Nine pins in each motor, 540,000 a year, carry a 5 V supply of about 0.1 A and serial signals through the plastic floor of a socket. The floor is 3 mm thick and the pins stand 2.2 mm apart in it; on the outside a plug with 0.8 mm sleeves needs at least 3.5 mm of pin, which must end within 4 mm of the floor, and on the inside a harness wire is joined to at least 1.5 mm. Allow for 5 N along each pin, both ways, whenever the plug is fitted or removed.

A smooth pin could slide in its plastic, so it needs a collar. Turning one from thicker stock would waste most of the metal. At over half a million a year I head the pin from brass wire, which forms the collar in one blow, and gild it for a steady contact at 5 V.

The collar is 1.28 mm wide and 0.4 mm thick, buried in the floor. It bears on 0.78 mm² of plastic, so 5 N gives about 6 MPa. Between neighbouring collars 0.9 mm of plastic remains.

The pin is 0.8 mm thick and 8.2 mm long: 5.1 mm in front of the collar's rear face and 3.1 mm behind it. With 1.5 mm of floor on each side of that face, 3.6 mm stands out for the plug and 1.6 mm for the wire. The tip narrows to 0.4 mm to find its sleeve.

The model, in OpenSCAD:

```openscad
// Signal contact.

$fn = 96;

signal_pin = 0.8;
tail = 3.1;
tip = 5.1;

// (radius, z) of a headed contact pin whose collar stands on z = 0.
function contact_outline(d, tail, tip) = [
    [0, -tail],
    [d / 2 - 0.15, -tail],
    [d / 2, -tail + 0.3],
    [d / 2, 0],
    [0.8 * d, 0],
    [0.8 * d, 0.4],
    [d / 2, 0.4],
    [d / 2, tip - 0.4],
    [d / 4, tip],
    [0, tip]
];

rotate_extrude()
    polygon(contact_outline(signal_pin, tail, tip));
```
